A laser scanner looks ahead from the front deck of a patrol robot, and this part carries it. Heights are taken from the top of the plate that forms the pedestal's foot.

- Foot plate: aluminium, 125 mm across, with a 76 mm hole in the middle. Four M4 screws with 9 mm washers stand on a 114 mm circle and are driven from above.
- Top plate: aluminium, 103 mm across; its underside lies at 172.9 mm.
- Two M5 cap screws, 54 mm apart and with 8.5 mm heads, are driven up through the foot into the scanner. Its network cable and plug take the same way.
- The scanner weighs 0.9 kg. Somebody may push its top with 300 N, 290 mm up.
- The scanner must stand level. Rain must stay out of the cable's way.

The yearly need is 200.

Cable, plug and two screw heads must pass inside, while four screws must be reached outside. The heads take up 62.5 mm across, and the washers begin 52.5 mm from the axis. Stock tube of 88.9 × 3 mm fits between: its bore of 82.9 mm is wider than the foot's hole, and 8 mm stays free between tube and washers.

The push gives 300 × 0.29 = 87 N m at the foot. With a section modulus of 16,800 mm³ that is 5 MPa, little even for 6061 that welding has softened.

A closed round tube also keeps rain from the cable. It is sawn square to 172.9 mm, since its two ends set whether the scanner stands level. Both plates are welded on, and the top one leaves a 7 mm ledge for the weld. The pedestal is coated afterwards.

CAD program (CadQuery, mm):

```python
"""Pedestal tube."""

import cadquery as cq

COWL_TOP = 540
SCANNER_Z = 724
PEDESTAL_D = 88.9
PEDESTAL_WALL = 3
RUBBER_SEAL = (1, 0.8)
PLATE = 4.76

PEDESTAL_Z = COWL_TOP + RUBBER_SEAL[1]
PEDESTAL_TOP = SCANNER_Z - RUBBER_SEAL[1] - PLATE

tube = (
    cq.Workplane("XY")
    .circle(PEDESTAL_D / 2)
    .circle(PEDESTAL_D / 2 - PEDESTAL_WALL)
    .extrude(PEDESTAL_TOP - PEDESTAL_Z - PLATE)
)

result = tube
```
